Four a year are needed of a driven roller body that grips soft sheet goods by friction and must not mark them.

- It is pressed on the work with 300 N and carries 20 kg on its surface. The drive gives 12 N m rated and 15 N m peak.
- Two metal hubs carry it, one from each end. Each has a spigot 29.9 mm across and 20 mm long, a flange 38 mm across and 3 mm thick, and then a collar 24 mm across. The flanges' inner faces are 77 mm apart.
- Only one hub passes the torque. It is fixed to the shaft by a 4 mm cross pin through the collar, 17 mm out from the flange's inner face, which is fitted with the roller in place.
- The 14 mm shaft runs right through.
- Frame rods pass 80 mm from the axis, and the frame leaves 179 mm of length.

Grip without marks calls for an elastic tread, so the whole body is TPU, turned from rod. The weight needs a friction of 196 / 300 = 0.65, which has to be tested on the real goods.

The diameter follows from the drive. At 100 mm the load asks 196 × 0.05 = 9.8 N m of the rated 12. The body is 105 mm long, with 7 mm chamfers so that its edges don't dig in, which leaves 91 mm of flat tread.

Each end has a recess 72 mm across and 14 mm deep. It sets the hub flanges 77 mm apart and leaves the cross pin 3 mm outside the end face, where it can be driven in. Behind it, a 30 mm seat, 21 mm deep, takes the bonded spigot. At 15 N m the bond of one hub sees 1,000 N / 1,885 mm² = 0.53 MPa. A 20 mm bore clears the shaft.

The part in CadQuery (millimetres):

```python
"""Roller."""

import cadquery as cq

LEAD_IN = 0.5
ROLLER_D = 100
ROLLER_L = 105
ROLLER_CHAMFER = 7
RECESS_D, RECESS_DEEP, ROLLER_BORE = 72, 14, 20
HUB_D = 30
HUB_L = 20

half = ROLLER_L / 2
roller = (
    cq.Workplane("XY")
    .circle(ROLLER_D / 2)
    .extrude(half)
    .faces(">Z")
    .edges()
    .chamfer(ROLLER_CHAMFER)
    .faces(">Z")
    .workplane()
    .hole(RECESS_D, RECESS_DEEP)
    # A bore from above with its lead-in.
    .faces(">Z")
    .workplane(offset=-RECESS_DEEP)
    .cskHole(HUB_D, HUB_D + 2 * LEAD_IN, 90, depth=HUB_L + 1)
    .faces(">Z")
    .workplane()
    .hole(ROLLER_BORE)
)

result = roller.union(roller.mirror("XY"), clean=False)
```
